Close the wiring pocket on top of a motor housing. The fitter opens it whenever the brake is changed. 3,000 a year.

Datum: the front edge of the housing's seat, on its centreline and at seat level, x rearward.

- The seat is 57 mm wide and ends at x = 44.5. Metal lands lie at x = 0 to 2 and 43 to 44.5.
- Between them a soft foam gasket, 58 mm wide, pushes up over its whole length and must be held down to seat level. It runs from x = 2.5 to 42.5, round an opening 40 mm wide that lies at x = 10 to 37.5.
- The housing's sides are 59.9 mm apart below the seat and continue 9 mm down.
- An M3 thread enters each side at x = 21.5, 5.3 mm below the seat.
- Another cover begins at x = 45.3.

Water jets and cleaning agents reach it, and it gets as hot as 100 °C.

The screws sit in the housing's sides, so the cover is a lid with two folded cheeks. I take 1 mm stainless 304, laser-cut and folded: it needs no paint and no tool of its own.

It is 44.5 mm long, the length of the seat, and rests on both metal lands, so the foam cannot be crushed. The inside width is 60 mm, to slip over the 59.9 mm housing. Folds vary by more than that 0.1 mm, so the drawing must allow 60 to 60.4 mm; the screws draw the cheeks in. An inner bend radius of 1 mm keeps the top flat over the full 58 mm of the gasket between the cheeks.

The cheeks drop 8.3 mm. Each has a 3.4 mm hole, 5.3 mm down, with 1.3 mm of metal below it. They begin 10 mm behind the front edge. Ahead of them the sheet stays flat: a 5 mm strip, 60 wide, then a 5 mm neck, 58 wide, that frees the ends of the bends. A neck of 48 mm would free them too, but it would miss the outer 5 mm of the gasket on each side, from x = 5 to 10, and the foam would rise there. At 58 mm the neck covers the gasket and still ends where the bends begin.

The part in CadQuery (millimetres):

```python
"""Wiring cover. Along x like the motor; z = 0 is its underside."""

import cadquery as cq

SIDE = 100
HALF = SIDE / 2
LOBE = 31
CLEAR = {3: 3.4, 4: 4.5}
FRAME_AT, FRAME_L = 17, 102
REAR_AT = FRAME_AT + FRAME_L
REAR_L = 50
REAR_END = REAR_AT + REAR_L
LID_SEAT_H = 1.1
SIDE_SCREW_Y = 45.8
LID_Y = HALF + LID_SEAT_H
LID_AT, LID_T, LID_R, LID_STRIP, LID_NOTCH, LID_NECK, LID_DROP = 124.5, 1, 1, 5, 5, 58, 8.3  # the neck covers the gasket and ends where the bends begin
LID_L = REAR_END - LID_AT
LID_SCREW_AT = 146

wide = 2 * LOBE
bent_l = LID_L - LID_STRIP - LID_NOTCH
bottom = cq.Workplane("XY", origin=(LID_STRIP + LID_NOTCH, 0, -LID_DROP))
inside = (
    bottom.box(bent_l, wide - 2 * LID_T, LID_DROP, centered=(False, True, False))
    .edges("|X and >Z")
    .fillet(LID_R)
)
strip = cq.Workplane("XY").box(LID_STRIP, wide - 2 * LID_T, LID_T, centered=(False, True, False))
neck = cq.Workplane("XY").box(LID_STRIP + LID_NOTCH, LID_NECK, LID_T, centered=(False, True, False))
screws = (
    cq.Workplane("XZ", origin=(LID_SCREW_AT - LID_AT, 0, SIDE_SCREW_Y - LID_Y))
    .circle(CLEAR[3] / 2)
    .extrude(wide, both=True)
)

cover = (
    bottom.box(bent_l, wide, LID_DROP + LID_T, centered=(False, True, False))
    .edges("|X and >Z")
    .fillet(LID_R + LID_T)
    .cut(inside)
    .union(neck)
    .union(strip)
    .cut(screws)
)

result = cover
```
